Each driven wheel of an indoor robot needs a centre between its bonded tyre and its axle, 240 a year. Measured inward from the wheel's outer face, the tyre covers 0 to 24 mm and is 80 mm inside; the 10 mm axle, with a flat 1 mm deep, ends at 9 mm; and the face of a belt pulley at 35 mm sets the wheel's place. The wheel carries 84 N at mid-tyre and 3.0 N m in both directions, and must come off the axle with a hex key from the side, between tyre and pulley.

The shape is round throughout, so it is turned from 6063-T6 bar: a disc of 80 x 24 mm for the tyre, and a boss 11 mm long that fills the gap to the pulley and stops against it.

The bore is reamed 27 mm deep from the boss side, which leaves 1 mm in front of the axle's end. The tyre's middle, at 12 mm, then lies over the axle, so the 84 N does not hang beyond it. Below the bore there is room for the drill's point and the reamer's lead, and 5.2 mm of metal still closes the outer face.

An M5 set screw in the middle of the boss bears on the flat. The boss is 26 mm across so that a screw 8 mm long, standing on the flat 4 mm from the centre, stays 1 mm below its surface.

The model, in CadQuery:

```python
"""Wheel hub."""

import math
import cadquery as cq

TYRE_W = 24
HUB_D = 80
BOSS_D, BOSS_L, HUB_BORE_DEPTH, WHEEL_SET_SCREW = 26, 11, 27, 5  # the boss stops on the wheel pulley
SHAFT_D = 10

hub = (
    cq.Workplane("XY")
    .circle(HUB_D / 2)
    .extrude(TYRE_W)
    .faces(">Z")
    .workplane()
    .circle(BOSS_D / 2)
    .extrude(BOSS_L)
    .faces(">Z")
    .workplane()
    .hole(SHAFT_D, HUB_BORE_DEPTH)
    .faces(">Z")
    .edges()
    .chamfer(0.5)
)

# room for the reamer's lead and the drill's point
top, r = TYRE_W + BOSS_L - HUB_BORE_DEPTH, (SHAFT_D - 0.2) / 2
drill_point = (
    cq.Workplane("XZ")
    .polyline([(0, top), (0, top - 1 - r * math.tan(math.radians(20))), (r, top - 1), (r, top)])
    .close()
    .revolve(360, (0, 0, 0), (0, 1, 0))
)

set_screw = (
    cq.Workplane("YZ", origin=(BOSS_D / 2, 0, TYRE_W + BOSS_L / 2))
    .circle(WHEEL_SET_SCREW / 2)
    .extrude(-BOSS_D / 2)
)

result = hub.cut(drill_point).cut(set_screw)
```
